Thirteen silicon wafers, 300 mm across, 0.775 thick and 128 g each, lie level in a clean pod at 20 mm pitch, and this part carries and guides the right edge of all of them, each within 0.5 mm of its height, while robot blades up to 210 wide pass beside it to lift them. With x right and y rearward from the wafers' axis and z up from the lowest wafer's underside, the shell offers 3 mm pegs that point forward from seats at x 166.4, y −114.5 and at x 121, y 106, each at z 30, 130 and 210, and the front pegs are heat-staked over the part; the shell's wall stands at x 170 beside them. The closing door pushes each wafer back with about 2.5 N, no wafer may slide out of the open pod, charge must drain to the shell, and we need 20,000 a year.

Level shelves and a mouldable shape pull against each other, so I draw the core sideways between the shelves and put all the draft into their undersides. Injection-moulded dissipative polycarbonate drains the charge.

- Shelf tips at x 118 clear a 210 blade by 13, and the rear stop, which comes in to x 109, clears it by 4. The shelves are 2.2 thick at their tips and up to 0.9 thicker at the root.
- Two pads per shelf, 0.5 high at y ±62, set the wafer's height.
- The 2.5 plate stands 1.5 outside the wafer's edge as a side guide.
- At the rear it turns in to form an upright stop, 50 degrees from straight back and 0.8 from the wafer. The door's push puts 2.5 / (2 cos 50°) = 1.9 N on it. Nothing overhangs, so a wafer lifts straight off.
- A bead at y −95 rises 1 above the pads and stops a wafer that slides forward.
- The middle peg holes are 3.2 and set the height; the others, at 3.6, leave room for shrinkage.

CAD program (CadQuery, mm):

```python
"""Right support. Here z 0 lies 42.5 below the lowest wafer's underside."""

from math import radians, tan
import cadquery as cq

FINE_DRAFT = 0.6  # degrees; on core pins and long polished faces
FINE = tan(radians(FINE_DRAFT))
PLAY = 0.2
SIDES = (-1, 1)
DATUM = -1.5  # plane of the load port pins' feet
WAFER_D = 300
PITCH = 20
SLOTS = 13
LEVELS = [DATUM + 44 + PITCH * k for k in range(SLOTS)]
SUPPORT_T, SUPPORT_Z, POST_X = 2.5, (36, 292), 161.5
SHELF_TIP, SHELF_FRONT, SHELF_T = 118, -116, 2.2
PAD_Y, PAD_W, PAD_H, GUIDE_X, GUIDE_FRONT = 62, 6, 0.5, WAFER_D / 2 + 1.5, -45
BEAD_Y, BEAD_R = -95, 1.5  # keeps a wafer in the open pod
STOP_ANGLE, STOP_GAP, WING_L = 50, 0.8, 10  # rear stops, upright so that a wafer lifts straight off: angle from the back, room round a wafer as it is set down
SEATS, PEG_Z = [(166.4, -114.5), (121, 106)], [LEVELS[k] + PITCH / 2 for k in (1, 6, 10)]  # front and rear lugs of the shell
PEG_D = 3


def support_plan(depth, z0, z1):
    """Seen from above, all that lies between the pod's middle and this depth in the right support's plate."""
    outline = (
        cq.Workplane("XY", origin=(0, 0, z0))
        .polyline([
            (0, SHELF_FRONT + FINE * POST_X),
            (POST_X + depth, SHELF_FRONT - FINE * depth),
            (GUIDE_X + depth, GUIDE_FRONT),
            (GUIDE_X + depth, WAFER_D),
            (0, WAFER_D),
        ])
        .close()
        .extrude(z1 - z0)
    )
    # Square to the right rear stop's face, x pointing away from the wafer
    wing = (
        cq.Workplane("XY", origin=(0, 0, z0))
        .transformed(rotate=(0, 0, 90 - STOP_ANGLE))
        .center(STOP_GAP + depth, WING_L - WAFER_D / 2)
        .rect(WAFER_D, WAFER_D)
        .extrude(z1 - z0)
    )
    return outline.intersect(wing)


def make_right_support():
    """Thirteen shelves on a plate that guides the wafers' sides and turns in behind them; a wafer lies on two low pads of each."""
    width, (front, rear) = POST_X - SHELF_TIP, SEATS
    under, drop = -PAD_H - SHELF_T, 2 * FINE * width  # the top is level, the underside has the draft of both
    shelf = (
        cq.Workplane("XZ")
        .polyline([(SHELF_TIP, -PAD_H), (SHELF_TIP, under), (POST_X, under - drop), (POST_X, -PAD_H)])
        .close()
        .extrude(-SHELF_FRONT, both=True)
        .edges("|Z and <X and <Y")
        .fillet(8)
    )
    pads = (
        cq.Workplane("XY", origin=(SHELF_TIP + width / 2, 0, -PAD_H))
        .pushPoints([(0, s * PAD_Y) for s in SIDES])
        .rect(width - 1, PAD_W)
        .extrude(PAD_H, taper=60)
    )
    bead = (
        cq.Workplane(cq.Plane((SHELF_TIP, BEAD_Y, -PAD_H), (1, 0, 0), (0, 1, 0)))
        .polyline([(0.5, 0), (width, 0), (width, BEAD_R + drop / 2), (2, BEAD_R), (0.5, 0.3)])
        .close()
        .revolve(360, (0, 0, 0), (1, 0, 0))
    )
    shelf = shelf.union(pads).union(bead).intersect(support_plan(SUPPORT_T / 2, -PITCH, PITCH))

    support = support_plan(SUPPORT_T, *SUPPORT_Z).cut(support_plan(0, *SUPPORT_Z))
    for z in LEVELS:
        support = support.union(shelf.translate((0, 0, z)))

    # The front post and three rear tabs sit on the shell's pegs; the middle holes set the height
    post_profile = (
        cq.Sketch()
        .rect(SUPPORT_T + 0.1, SUPPORT_Z[1] - SUPPORT_Z[0] - 2)
        .vertices()
        .fillet(0.8)
    )
    post = (
        cq.Workplane("YZ", origin=(POST_X - 1, front[1] - SUPPORT_T / 2, sum(SUPPORT_Z) / 2))
        .placeSketch(post_profile)
        .extrude(front[0] + PEG_D + PLAY - (POST_X - 1), taper=FINE_DRAFT)
    )
    tabs = (
        cq.Workplane("YZ", origin=(rear[0] - 10.5, rear[1] - SUPPORT_T / 2, 0))
        .pushPoints([(0, z) for z in PEG_Z])
        .rect(SUPPORT_T + 0.4, 12)
        .extrude(15.5, taper=2 * FINE_DRAFT)
    )
    support = support.union(post).union(tabs)
    for z, play in zip(PEG_Z, (3 * PLAY, PLAY, 3 * PLAY)):
        for x, y in SEATS:
            hole = (
                cq.Workplane("XZ", origin=(x, y + PLAY, z))
                .circle((PEG_D + play) / 2)
                .extrude(SUPPORT_T + 2 * PLAY)
            )
            support = support.cut(hole)
    return support


result = make_right_support()
```
